You are designing the driven wheel of a toy robot that weighs 1 N and rolls on a hard floor. The wheel's axis runs 14.8 mm above the floor. Measure outward from the shoulder on which the wheel seats. From there a hexagon stub, 3.0 mm across flats, reaches into the wheel. Its two barbs must catch on a ledge at 6.8 mm, and its tip, 3.6 mm across the barbs, ends at 8.0 mm. A pin head stands 1.0 mm inward of the shoulder, 15 mm from the axis. Outboard, a moving link comes to 23 mm from the axis. If the other wheel slips, this one gets the full stall torque of 14.4 N mm. It can carry up to 0.5 N. The ride should be smooth, although the tread is to look rugged. A child pushes the wheel on. Two per robot, 400,000 a year.

A toothed tread looks right but makes the robot bob, so the number of lugs matters. With 14 lugs on 29.6 mm, the axle drops 14.8 × (1 − cos 9.7°) = 0.2 mm between two lugs. With eight it would drop 0.8 mm.

- **Lugs:** 3 mm wide, starting 3.8 mm outward of the shoulder, 4.8 mm from the pin head.
- **Drum:** 22 mm across, hollow from the inside, with a wall and a face about 1.3 mm thick. Its outer face has a notched rim and four 3 mm eyes at a radius of 8.3 mm.
- **Hub:** 7.6 mm across, so about 2 mm of wall surrounds the hexagon socket that takes the torque. The socket is straight only over its last 2.8 mm and wider at its mouth.
- **Snap:** a recess 5.2 mm across gives the barbs their ledge at 6.8 mm and hides the tip.

It is injection moulded in ABS, parted at the lugs' outer face, with the core rising into the drum.

CAD program (FreeCAD, mm):

```python
"""Toothed wheel."""

import math
import FreeCAD as App
import Part
from FreeCAD import Vector


def polar(start, length, angle):
    return (start[0] + length * math.cos(math.radians(angle)), start[1] + length * math.sin(math.radians(angle)))


def bearing(start, end):
    return math.degrees(math.atan2(end[1] - start[1], end[0] - start[0]))


DRAFT = 0.7
HOLE = 3
LEAD_IN = 0.4
GRIP = 2.8
SMALL_HEX = 3
WHEEL_D = 29.6
WHEEL_LUGS = 14
WHEEL_T = 11.5
CRANK_D = 22
THROW = 8.3
WHEEL_PARTING = 6.8
WHEEL_FACE = WHEEL_T - 1.8
Z = Vector(0, 0, 1)


def inset(z0, z1, draft):
    """How far the draft moves a wall inwards between heights z0 and z1."""
    return abs(z1 - z0) * math.tan(math.radians(draft))


def cone(r, z0, z1, draft, angle=360):
    """A round boss on the Z axis with radius r at z0; the draft narrows it towards z1."""
    (low, r_low), (high, r_high) = sorted([(z0, r), (z1, r - inset(z0, z1, draft))])
    return Part.makeCone(r_low, r_high, high - low, Vector(0, 0, low), Z, angle)


def disc(d, z0, z1, draft=DRAFT, centres=((0, 0),), seam=0):
    """Drafted discs; the seam of each is turned by an angle from the outward direction."""
    solids = []
    for x, y in centres:
        solid = cone(d / 2, z0, z1, draft)
        solid.rotate(Vector(0, 0, 0), Z, bearing((0, 0), (x, y)) + seam)
        solid.translate(Vector(x, y, 0))
        solids.append(solid)
    return solids


def hexagon(flats):
    return ring_of(flats / 2 / math.cos(math.radians(30)), 6)


def prism(points, z0, z1, draft=DRAFT):
    """A prism on a counterclockwise outline at z0; the draft narrows it towards z1."""
    d = inset(z0, z1, draft)
    root, end = [], []
    for a, p, b in zip(points[-1:] + points[:-1], points, points[1:] + points[:1]):
        n = Vector(a[1] - p[1], p[0] - a[0], 0).normalize()
        m = Vector(p[1] - b[1], b[0] - p[0], 0).normalize()
        root.append(Vector(p[0], p[1], z0))
        end.append(Vector(p[0], p[1], z1) + (n + m) * (d / (1 + n.dot(m))))
    loops = [root, end]
    for i in range(len(points)):
        loops.append([root[i - 1], root[i], end[i], end[i - 1]])
    faces = [Part.Face(Part.makePolygon(loop + loop[:1])) for loop in loops]
    return Part.Solid(Part.Shell(faces))


def ring_of(radius, count, first=0):
    return [polar((0, 0), radius, first + 360 * k / count) for k in range(count)]


def spokes(count, inner, outer, width, z0, z1, draft=DRAFT):
    """Drafted spokes with a round outer end; their inner end lies in the hub."""
    w0 = width / 2
    w1 = w0 - inset(z0, z1, draft)
    section = Part.makePolygon([
        Vector(inner, -w0, z0), Vector(inner, w0, z0),
        Vector(inner, w1, z1), Vector(inner, -w1, z1), Vector(inner, -w0, z0),
    ])
    straight = Part.Face(section).extrude(Vector(outer - inner, 0, 0))
    tip = cone(w0, z0, z1, draft, 180)
    tip.rotate(Vector(0, 0, 0), Z, -90)
    tip.translate(Vector(outer, 0, 0))
    spoke = straight.fuse(tip)
    return [spoke.rotated(Vector(0, 0, 0), Z, 360 * k / count) for k in range(count)]


def disc_face(part, z, pin_holes, back):
    """The wheel's outer face: a notched rim, a sunk field, a hub ring, four eyes and two plain holes."""
    part = part.cut(disc(1.8, z, z - 1, centres=ring_of(CRANK_D / 2 + 0.1, 12, 15)))
    part = part.cut(disc(CRANK_D - 2.8, z, z - 0.5)[0])
    part = part.fuse(disc(8, z - 1, z) + disc(4.8, z - 1, z, centres=pin_holes, seam=45))
    # the pin holes are drafted at the back and straight where they grip
    knee = z - 1.5 - GRIP
    part = part.cut([Part.makeCylinder(HOLE / 2, z - knee, Vector(x, y, knee)) for x, y in pin_holes])
    part = part.cut([Part.makeCylinder(HOLE / 2, 2, Vector(x, y, z - 2)) for x, y in ring_of(6.4, 2, 45)])
    part = part.cut(disc(HOLE, knee, back, -DRAFT, pin_holes))
    return part.cut(disc(HOLE, z - 0.3, z, -45, pin_holes))


eyes, tip = ring_of(THROW, 4), WHEEL_D / 2
lugs = []
for k in range(WHEEL_LUGS):
    lugs += [polar((0, 0), r, 360 * k / WHEEL_LUGS + a) for r, a in ((11.6, -8.5), (tip + 0.3, -2.8), (tip + 0.3, 2.8), (11.6, 8.5))]

wheel = prism(lugs, WHEEL_PARTING, WHEEL_PARTING - 3)
wheel = wheel.common(disc(WHEEL_D, WHEEL_PARTING, WHEEL_PARTING - 3, seam=180 / WHEEL_LUGS)[0])
# the seam of the rim lies in a notch
rim = disc(CRANK_D, WHEEL_PARTING, WHEEL_T, seam=15)[0]
rim = rim.makeFillet(0.4, [e for e in rim.Edges if abs(e.CenterOfMass.z - WHEEL_T) < 1e-4])
wheel = wheel.fuse(rim)
wheel = wheel.cut(disc(CRANK_D - 2.6, WHEEL_PARTING - 3, WHEEL_FACE)[0])
wheel = wheel.fuse(disc(7.6, WHEEL_FACE, 0)[0])
wheel = wheel.fuse(spokes(8, 3.2, 4.8, 1.3, WHEEL_FACE, 0.4))
wheel = wheel.fuse(disc(5, WHEEL_FACE, WHEEL_PARTING, centres=eyes) + spokes(4, 3, 6, 2.4, WHEEL_FACE, WHEEL_PARTING))
wheel = disc_face(wheel, WHEEL_T, eyes, WHEEL_PARTING)

# A deep hole: drafted from its mouth, straight where it grips.
knee = WHEEL_PARTING - GRIP
wheel = wheel.cut(prism(hexagon(SMALL_HEX), knee, 0, -DRAFT))
wheel = wheel.cut(prism(hexagon(SMALL_HEX), knee, WHEEL_PARTING, 0))
wheel = wheel.cut(prism(hexagon(SMALL_HEX), LEAD_IN, 0, -45))
wheel = wheel.cut(disc(5.2, WHEEL_T, WHEEL_PARTING)[0])

result = wheel.removeSplitter()
Part.show(result)
```
